This floor carries a plate-moving stage inside a dark, heated chamber (40 °C). 600 a year. Coordinates are x forward, y right, in mm.

- Stands on four M6 posts: x -95 and 225, y -156 and 184.
- Two size 12 rails, 325 long, along y at those x, centred on y 14; M3 every 50.
- Worst load: 160 N down on the front rail, 60 N up on the rear.
- NEMA 17 motor below (-50, 160); belt idler on an M3 screw at (-50, -140), adjustable along y.
- 22 mm lens tube from below at (74, -40), M3 at x ±18.5 from it.
- Heater on M3 at x 3 and 193, y -155 and 169.
- M3 buffers at (236, -150.2) and (236, 178.2).
- M3 switches, 19 pitch: (-26, 196) along x; (258.4, -130) along y.
- Leads with 4-way JST XH plugs fitted pass at (20, 11), (-2, 196), (250, -160).
- M8 shipping screw at (241, -54).
- Walls: y ±216, front x 262. A moving motor hangs behind x -126.

The two rails need one flat face, so I use a 6 mm aluminium plate, laser-cut and then drilled and tapped in one set-up, which keeps the two rails' threads true to each other. A folded sheet would need a nut at every M3 screw; 6 mm gives twelve turns of thread, and through holes cannot bottom.

The front rail's load is the worst: 160 N midway between posts 340 apart makes 13,600 N mm. A 100 mm strip of the plate alone would see 23 MPa, and the steel rail helps.

The plate runs from x -120 to 261.5 and to y ±212. Its rear edge clears the hanging motor by 6 mm, and the sides leave 4 mm to the walls. The idler's hole is a 9 mm slot along y, which gives 5.6 mm for belt tension. The cable holes pass a fitted plug, so leads need not be crimped in place. Black anodising keeps stray light down.

The model, in build123d:

```python
"""Chamber floor."""

import math
from build123d import *

UP = (0, 0, 1)
CLEAR = {2.5: 2.9, 3: 3.4, 4: 4.5, 6: 6.6}


def square(a, b=None, centre=(0, 0)):
    """The corners of an a by b pattern."""
    return [(centre[0] + i * a / 2, centre[1] + j * (b or a) / 2) for i in (-1, 1) for j in (-1, 1)]


def polar(r, angle, centre=(0, 0)):
    return centre[0] + r * math.cos(math.radians(angle)), centre[1] + r * math.sin(math.radians(angle))


def pair(centre, pitch, angle=0):
    return [polar(s * pitch / 2, angle, centre) for s in (-1, 1)]


Z_FLOOR = (78, 84)
X_CHAMBER, Y_CHAMBER = (-173, 262), 216
CROSS_RANGE = (-100, 128)
Y_CENTRE = sum(CROSS_RANGE) / 2
MGN12 = dict(w=12, h=8, length=325, pitch=25, long=45.4, wide=27, high=13, holes=(20, 20), depth=3.5, sink=4.5)
X_CROSS_RAILS = (-95, 225)
BLOCK_PITCH = 47  # the front rail has two blocks, which bear the stage's yaw as a couple
CROSS_RAIL_SCREWS = [(x, Y_CENTRE + d) for x in X_CROSS_RAILS for d in range(-150, 151, 50)]
FLOOR_POSTS = [(x, y) for x in X_CROSS_RAILS for y in (Y_CENTRE - 170, Y_CENTRE + 170)]
BUFFER = 8
CROSS_BUFFERS = [(X_CROSS_RAILS[1] + 11, end + s * (BLOCK_PITCH + MGN12["long"] + BUFFER) / 2) for end, s in zip(CROSS_RANGE, (-1, 1))]
NEMA17 = 31
PILOT = 22
CROSS_MOTOR = (-50, 160)
CROSS_IDLER = (-50, -140)
SENSOR_PITCH = 19
CROSS_FLAG = (-26, 68)
CROSS_SENSOR = (CROSS_FLAG[0], CROSS_FLAG[1] + CROSS_RANGE[1])
FLOOR_CABLE_HOLES, PLUG_HOLE = [(20, 11), (-2, 196), (250, -160)], 16  # passes a JST XH plug, 4-way
Y_FINGER = -130
DOOR_SENSOR = (258.4, Y_FINGER)
X_READ, Y_READ, Y_LUMI = 74, -40, 54
PORT_PITCH = 37
HEATER_AT = (98, (Y_READ + Y_LUMI) / 2)
HEATER_SCREWS = square(190, 324, HEATER_AT)
CARRIAGE_LOCK = (241, -54)


def at(point, way=UP, x=None):
    """A place whose z points the given way."""
    return Plane(point, x_dir=x, z_dir=way).location


def level(z, points):
    return [(x, y, z) for x, y in points]


def block(x, y, z, radius=0, mode=Mode.ADD):
    """A block between three pairs of limits, its upright edges rounded."""
    with BuildSketch(Plane.XY.offset(z[0])) as plan:
        with Locations((sum(x) / 2, sum(y) / 2)):
            RectangleRounded(x[1] - x[0], y[1] - y[0], radius) if radius else Rectangle(x[1] - x[0], y[1] - y[0])
    extrude(plan.sketch, z[1] - z[0], mode=mode)


def turned(profile, places=(Location(),), mode=Mode.ADD):
    """A profile of (radius, height) points revolved about z."""
    section = Face(Wire.make_polygon([(r, 0, z) for r, z in profile]))
    with Locations(*places):
        add(Solid.revolve(section, 360, Axis.Z), mode=mode)


def holes(points, way, *steps, lead=0, point=False):
    """Holes that enter faces which look the given way. steps: (diameter, depth), widest first."""
    d = steps[0][0]
    profile = [(0, 0), *([(d / 2 + lead, 0), (d / 2, -lead)] if lead else [(d / 2, 0)])]
    for (d, depth), after in zip(steps, [*steps[1:], None]):
        profile += [(d / 2, -depth), (after[0] / 2, -depth) if after else (0, -depth - point * d / 2 * math.tan(math.radians(20)))]
    turned(profile, [at(p, way) for p in points], Mode.SUBTRACT)


top, t = Z_FLOOR[1], Z_FLOOR[1] - Z_FLOOR[0]
threads = CROSS_RAIL_SCREWS + CROSS_BUFFERS + HEATER_SCREWS + pair(CROSS_SENSOR, SENSOR_PITCH) + pair(DOOR_SENSOR, SENSOR_PITCH, 90) + pair((X_READ, Y_READ), PORT_PITCH)
with BuildPart() as floor:
    block((-120, X_CHAMBER[1] - 0.5), (-Y_CHAMBER + 4, Y_CHAMBER - 4), Z_FLOOR, 3)
    holes(level(top, threads), UP, (3, t))
    holes(level(top, FLOOR_POSTS), UP, (CLEAR[6], t))
    holes(level(top, square(NEMA17, centre=CROSS_MOTOR)), UP, (CLEAR[3], t))
    holes(level(top, [CROSS_MOTOR, (X_READ, Y_READ)]), UP, (PILOT + 0.1, t))
    holes(level(top, FLOOR_CABLE_HOLES), UP, (PLUG_HOLE, t))
    holes(level(top, [CARRIAGE_LOCK]), UP, (8, t))
    with BuildSketch(Plane.XY.offset(top)):
        with Locations(CROSS_IDLER):
            SlotOverall(9, CLEAR[3], rotation=90)  # the idler slides here to tension the belt
    extrude(amount=-t, mode=Mode.SUBTRACT)

result = floor.part
```
